In a potted resistor, a barrier separates the hard fill from the silicone poured above it. The leads are already fixed in the fill, and about half a metre of each stands free.

- Cavity: 10.4 x 53 mm, corners 0.4 mm. Positions are from its centre.
- Leads: 2 mm diameter, at ±11 mm along the 53 mm side.
- The barrier rests on the end of an insulating sleeve and has 1 mm of height in all, shared by two pieces.
- It must go on from beside the leads, not over their tips.
- Together the pieces must hold back silicone paste and leave no open slot.
- It is part of the insulation at 780 V and sees 200 °C or more.
- Two go into each resistor, so 40,000 a year.

A plate that goes on sideways needs open notches, and an open notch leaks paste. Two identical plates solve this: the second is turned half round, so its solid side covers the first one's notches.

Each takes half the height, 0.5 mm. The outline is 9.8 x 52.4 mm, which gives 0.3 mm of play a side for pushing it down the cavity. The notches are 2.4 mm wide at ±11 mm, with 0.2 mm round the lead, and end in a half round on the cavity's centreline. Because they lie symmetrically, one shape serves both positions.

Mica sheet insulates and stands the heat. The plate is flat with simple notches, so one stroke of a cutting die makes it.

CAD program (OpenSCAD, mm):

```openscad
// Inner lead plate. Two of these, notched from opposite sides, close round the leads.

$fn = 96;

THICK = 15;
WALL = 1.8;
CORNER_R = 0.4;
GROOVE_DEPTH = 1;
CAVITY_W = THICK - 2 * WALL - GROOVE_DEPTH;
CAVITY_H = 53;
LEAD_PITCH = 22;
LEAD_SLOT = 2.4;
MICA_THIN = 0.5;
MICA_PLAY = 0.6;

eps = 0.01;

module cavity_plate(thickness, play = 0) {
    linear_extrude(thickness)
        offset(r = CORNER_R) offset(delta = -CORNER_R)
            square([CAVITY_W - play, CAVITY_H - play], center = true);
}

module lead_slot() {
    hull()
        for (x = [0, CAVITY_W])
            translate([x, 0]) circle(d = LEAD_SLOT);
}

difference() {
    cavity_plate(MICA_THIN, MICA_PLAY);
    for (y = [-LEAD_PITCH / 2, LEAD_PITCH / 2])
        translate([0, y, -eps])
            linear_extrude(MICA_THIN + 2 * eps) lead_slot();
}
```
